- Ring under a coffee grinder's body that holds the removable cup of grounds.
- Datum: the body's flat underside, z = 0, down negative. The body is 71.5 mm across at z = +4; below that its edge is rounded by 3.8 mm.
- Three 2.9 mm screws clamp the ring from below, on a 48 mm circle at 60°, 180° and 300°.
- A 36 mm burr neck hangs through the centre to z = -6.
- Cup: 65.2 mm outside and 61.2 mm inside at the mouth, rim at z = -4.2 when closed. Three lugs, 24° long and 3 mm high from the rim down, reach 70 mm across. Closed, they sit at 0°, 120° and 240°.
- The cup enters with its lugs at -36°, 84° and 204° and turns home. It may enter nowhere else, and must not shake loose.
- A sponge gasket, 57.4 × 63.6 × 3 mm, is squeezed to 2.2 mm above the rim.
- Full cup: about 0.1 kg. Dry coffee dust.
- Quantity: 50,000 a year.

Three ledges have to catch the lugs from below, and ledges are undercuts. I mould the collar in ABS and put a window through the plate above each ledge. The mould reaches the ledge's top through it, so no slides are needed.

The ledges lie at z = -7.2, directly under the closed lugs. Each has an end stop and a detent 0.4 mm high, steep toward the seated lug and gentle toward the entry. The gasket presses the lug down behind it. To open, the cup is pushed up until it meets a hard seat after 0.6 mm, which clears the detent and spares the gasket.

Four narrow ribs in each remaining bay stop the lugs from entering where there is no ledge to turn onto.

The plate is 2 mm thick. A lip rises 4 mm round the body's foot, a skirt 75 mm across hides the lugs, and a short spigot locates the gasket.

The model, in FreeCAD:

```python
"""Collar."""

from math import asin, cos, degrees, radians, sin, tan
import FreeCAD as App
import Part
from FreeCAD import Vector

PLAY = 0.1
BOWL_D = 79.5
SHELL_H = 65
SHELL_T = 0.8
SHELL_TAPER = 4.5
SCREW_CIRCLE = 48
SCREW_HOLE = 3.4
FLOOR_TO_RIM = SHELL_H - SHELL_T
RING_NECK_D = 36
COLLAR_D, COLLAR_BORE, COLLAR_T, COLLAR_LIP, COLLAR_SKIRT = 75, 70.6, 2, 4, 9.5
CUP_D = 65.2
LUG_T = 3
LUG_ARC = 24
STOP_ARC = 4
BAYONET_TURN = 36
DETENT_H, DETENT_ARC, CUP_LIFT, GUARDS, GUARD_ARC = 0.4, 7, 0.6, 4, 2.5
GASKET_BORE = 57.4
GASKET_D = 63.6
GASKET_FITTED = 2.2
LEDGE_Z = -COLLAR_T - GASKET_FITTED - LUG_T

ORIGIN, Z_AXIS = Vector(0, 0, 0), Vector(0, 0, 1)


def lean(height, angle):
    return height * tan(radians(angle))


def polar(radius, angle):
    return radius * cos(radians(angle)), radius * sin(radians(angle))


def polygon(points):
    """A flat face on a closed run of points."""
    return Part.Face(Part.makePolygon(points + points[:1]))


def outline(inner, outer, start, end, z, grow=0):
    """A sector of a ring, with all its sides moved outward by grow."""
    inner, outer = inner - grow, outer + grow
    inner_turn, outer_turn = degrees(asin(grow / inner)), degrees(asin(grow / outer))
    middle = (start + end) / 2
    a = Vector(*polar(inner, start - inner_turn), z)
    b = Vector(*polar(outer, start - outer_turn), z)
    c = Vector(*polar(outer, end + outer_turn), z)
    d = Vector(*polar(inner, end + inner_turn), z)
    return Part.Wire([
        Part.LineSegment(a, b).toShape(),
        Part.Arc(b, Vector(*polar(outer, middle), z), c).toShape(),
        Part.LineSegment(c, d).toShape(),
        Part.Arc(d, Vector(*polar(inner, middle), z), a).toShape(),
    ])


def sector(inner, outer, start, end, z, height, taper):
    """A tapered block on a sector of a ring, from z up (or down, if height is negative)."""
    base = outline(inner, outer, start, end, z)
    far = outline(inner, outer, start, end, z + height, -lean(abs(height), taper))
    return Part.makeLoft([base, far], True, True)


def shell_bore(z):
    """The shell's inside radius, z above its floor."""
    return BOWL_D / 2 - lean(FLOOR_TO_RIM - z, SHELL_TAPER)


FLOOR_HOLE = RING_NECK_D + 0.6


def bayonet_window():
    """The opening over a ledge of the collar. It leaves a detent behind the seated lug: steep toward the lug, gentle toward the entry."""
    crest = LEDGE_Z + DETENT_H
    window = sector(CUP_D / 2 + 0.2, COLLAR_BORE / 2 + 0.1, -LUG_ARC / 2 - DETENT_ARC - 1, LUG_ARC / 2,
                    LEDGE_Z, -LEDGE_Z, -3)
    profile = [(-0.1, LEDGE_Z), (-0.6, crest), (-1.5, crest), (-3.5, LEDGE_Z)]
    detent = polygon([Vector(0, y, z) for y, z in profile]).extrude(Vector(COLLAR_D, 0, 0))
    return window.cut(detent.rotated(ORIGIN, Z_AXIS, -LUG_ARC / 2))


def guard_wedge():
    """The space between the flat, tapered flanks of a guard that ends at angle 0."""
    profile = [(lean(COLLAR_T, 1), 0), (-lean(COLLAR_SKIRT, 1), -COLLAR_T - COLLAR_SKIRT),
               (-5, -COLLAR_T - COLLAR_SKIRT), (-5, 0)]
    flank = polygon([Vector(0, y, z) for y, z in profile]).extrude(Vector(COLLAR_D / 2, 0, 0))
    other = flank.mirror(ORIGIN, Vector(0, 1, 0)).rotated(ORIGIN, Z_AXIS, -GUARD_ARC)
    return flank.common(other)


outside, bore, lip, spigot = COLLAR_D / 2, COLLAR_BORE / 2, shell_bore(COLLAR_LIP) + SHELL_T + 2 * PLAY, GASKET_BORE / 2
free, blind = -LUG_ARC / 2 - BAYONET_TURN, 120 - LUG_ARC - BAYONET_TURN - STOP_ARC
guards = [free + 120 * bay - blind * k / GUARDS for bay in range(3) for k in range(GUARDS)]

profile = [(FLOOR_HOLE / 2, 0), (lip - 0.1, 0), (lip, COLLAR_LIP), (outside, COLLAR_LIP), (outside - 0.2, -COLLAR_SKIRT),
           (bore, -COLLAR_SKIRT), (bore - 0.1, -COLLAR_T), (spigot, -COLLAR_T), (spigot - 0.1, LEDGE_Z),
           (spigot - 1.2, LEDGE_Z), (spigot - 1.4, -COLLAR_T), (FLOOR_HOLE / 2 + 0.1, -COLLAR_T)]
collar = polygon([Vector(r, 0, z) for r, z in profile]).revolve(ORIGIN, Z_AXIS, 360)
foot_edge = [e for e in collar.Edges
             if isinstance(e.Curve, Part.Circle) and abs(e.Curve.Radius - (outside - 0.2)) < 1e-4]
collar = collar.makeFillet(1, foot_edge)

# Three blocks, each cut by its window to a ledge with an end stop. Ribs bar the bays between, so that the lugs enter only before a ledge
block = sector(CUP_D / 2 + 0.2, bore + 0.5, -LUG_ARC / 2 - DETENT_ARC, LUG_ARC / 2 + STOP_ARC,
               -COLLAR_T, COLLAR_T - COLLAR_SKIRT, 1)
wedge = guard_wedge()
rib = sector(CUP_D / 2 + 0.2, bore + 0.5, -GUARD_ARC - 1, 1,
             -COLLAR_T, COLLAR_T - COLLAR_SKIRT, 1).common(wedge)
blocks = [block.rotated(ORIGIN, Z_AXIS, turn) for turn in (0, 120, 240)]
ribs = [rib.rotated(ORIGIN, Z_AXIS, angle) for angle in guards]
collar = collar.fuse(blocks + ribs).removeSplitter()

# The ribs' feet are a hard seat for the cup's rim
foot = sector(GASKET_D / 2 + PLAY, bore + 0.5, -GUARD_ARC - 1, 1,
              -COLLAR_T, CUP_LIFT - GASKET_FITTED, 1).common(wedge)
collar = collar.fuse([foot.rotated(ORIGIN, Z_AXIS, angle) for angle in guards]).removeSplitter()

window = bayonet_window()
for turn in (0, 120, 240):
    collar = collar.cut(window.rotated(ORIGIN, Z_AXIS, turn))

for angle in (60, 180, 300):
    collar = collar.cut(Part.makeCylinder(SCREW_HOLE / 2, 2 * COLLAR_SKIRT,
                                          Vector(*polar(SCREW_CIRCLE / 2, angle), -COLLAR_SKIRT)))

result = collar
Part.show(result)
```
